A drone's lift-out 20 L tank is held down by a hook on each side, and each hook needs something on the tank's flank to catch. The tank is HDPE with a 3 mm wall and a 10 mm hole at that spot; taking the hole's centre and the wall's outer face as datums, the frame rail lies 9.9 mm away, the hook is 8 mm thick and works between 1.7 and 9.7 mm from the wall, and its shut bill passes 14 mm above the centre. A 3 g jolt loads each side with 340 N upward, the joint must not leak pesticide, and 800 are needed a year.

The tank is HDPE, and hardly any glue holds on it. The lug is therefore HDPE too, and is spin-welded, which holds it and seals the hole in one step. Welding by spinning needs a round part, so it is turned from bar. At 800 a year that needs no mould.

The head is 26 mm across, which leaves the hook 1 mm of play. Its weld ring, from the 10 mm hole out to 26 mm, has 452 mm²: 340 N gives 0.75 MPa in shear, with about 1 MPa of bending on top. The 3 mm wall round the lug is the weaker spot: 340 N, about 6 mm out from the wall's middle, tilts the lug with 2 N m and bends the wall with roughly 15 MPa. HDPE yields at about 25 MPa, so the wall holds, but with far less in hand than the weld.

It stands 8.5 mm proud. The hook then overlaps it by 6.8 mm, and the lug still passes the rail with over 1 mm to spare as the tank goes in. A 1 mm chamfer on the outer edge helps it past.

A spigot of 9.9 mm fills the hole and centres the lug while it spins.

The model, in build123d:

```python
"""Tank lug, spin-welded into the tank; z = 0 lies on the wall's outer face, and +z points away from the tank."""

import math
from build123d import *

TANK_WALL = 3
TANK_LUG_D = 26
TANK_LUG_H = 8.5
TANK_LUG_HOLE = 10


def sin(angle):
    return math.sin(math.radians(angle))


def tan(angle):
    return math.tan(math.radians(angle))


def outline(points):
    """A face through corners (x, y) or (x, y, radius)."""
    corners = []
    for before, p, after in zip(points[-1:] + points[:-1], points, points[1:] + points[:1]):
        here = Vector(p[:2])
        if len(p) > 2:
            a, b = (Vector(before[:2]) - here).normalized(), (Vector(after[:2]) - here).normalized()
            half = a.get_angle(b) / 2
            corners.append([here + a * (p[2] / tan(half)), here + (a + b).normalized() * (p[2] / sin(half) - p[2]), here + b * (p[2] / tan(half))])
        else:
            corners.append([here])
    edges = []
    for corner, following in zip(corners, corners[1:] + corners[:1]):
        if len(corner) == 3:
            edges.append(Edge.make_three_point_arc(*corner))
        if (corner[-1] - following[0]).length > 1e-6:
            edges.append(Edge.make_line(corner[-1], following[0]))
    return Face(Wire(edges))


def turned(profile, mode=Mode.ADD, at=(0, 0)):
    """Revolves a profile (radius, z) about an upright axis."""
    revolve(Pos(*at) * (Plane.XZ * outline(profile)), Axis((*at, 0), (0, 0, 1)), mode=mode)


TANK_LUG_SPIGOT, TANK_LUG_CHAMFER = (TANK_LUG_HOLE - 0.1) / 2, 1
TANK_LUG_PROFILE = [(0, -TANK_WALL), (TANK_LUG_SPIGOT - 0.5, -TANK_WALL), (TANK_LUG_SPIGOT, 0.5 - TANK_WALL), (TANK_LUG_SPIGOT, 0), (TANK_LUG_D / 2, 0),
                    (TANK_LUG_D / 2, TANK_LUG_H - TANK_LUG_CHAMFER), (TANK_LUG_D / 2 - TANK_LUG_CHAMFER, TANK_LUG_H), (0, TANK_LUG_H)]

with BuildPart() as piece:
    turned(TANK_LUG_PROFILE)

result = piece.part
```
